- Design the bars that hold the lower side skins of a steel instrument cabinet, two on each side.
- Each bar spans the 530 mm between the front and rear plates of a welded frame. Lengths below count from the front plate.
- Skin: 1.5 mm steel sheet, flat against the bar's outer face. Its M4 screws come at 7 and 271 mm, at the bar's mid-height.
- The skin also carries a hinged door of about 0.55 × 0.36 × 0.0015 × 7850 = 2.3 kg.
- Earth strap to the door: an M4 screw from above in each upper bar, at 412 mm on the right side and 120 mm on the left, with a 9 mm washer.
- Room: a levelling foot's stem stands 18.5 mm inside the skin, beside the lower bar.
- Indoors, some oil mist.
- 800 a year.

The skin is too thin to hold a thread, so it needs something solid behind it along the cabinet's side. A sawn length of 15 mm square S235 bar does this with no shaping beyond drilling and tapping, and it welds straight to the frame's end plates.

The size is set by its surroundings. A 20 mm bar would run into the levelling foot's stem, 18.5 mm from the skin; 15 mm leaves 3.5 mm. The top face is still wide enough for the earth screw's 9 mm washer.

All four bars are alike. The two threads for the skin go right through, so a bar can stand on either side of the cabinet. Both earth holes, at 120 and 412 mm, are in every bar, though an upper bar uses one and a lower bar none. They lie well away from the cross threads at 7 and 271 mm. One part at 800 a year replaces three variants.

CAD program (OpenSCAD, mm):

```openscad
// Side rail. x counts from the front plate's outer face, 10 mm before the bar's end,
// so each x is 10 more than the brief's length. LENGTH is the cabinet's.

$fn = 96;

eps = 0.01;

LENGTH = 552;
PLATE = 10;
REAR_X = 540;
BAR = 15;
THREAD = 4;

SKIRT_SCREWS = [17, 281];
EARTH_SCREWS = [LENGTH - 130, 130];

module bore(d) {
    cylinder(d = d, h = BAR + 2 * eps, center = true);
}

difference() {
    translate([PLATE, -BAR / 2, -BAR / 2])
        cube([REAR_X - PLATE, BAR, BAR]);

    for (x = SKIRT_SCREWS)
        translate([x, 0, 0])
            rotate([90, 0, 0])
                bore(THREAD);

    for (x = EARTH_SCREWS)
        translate([x, 0, 0])
            bore(THREAD);
}
```
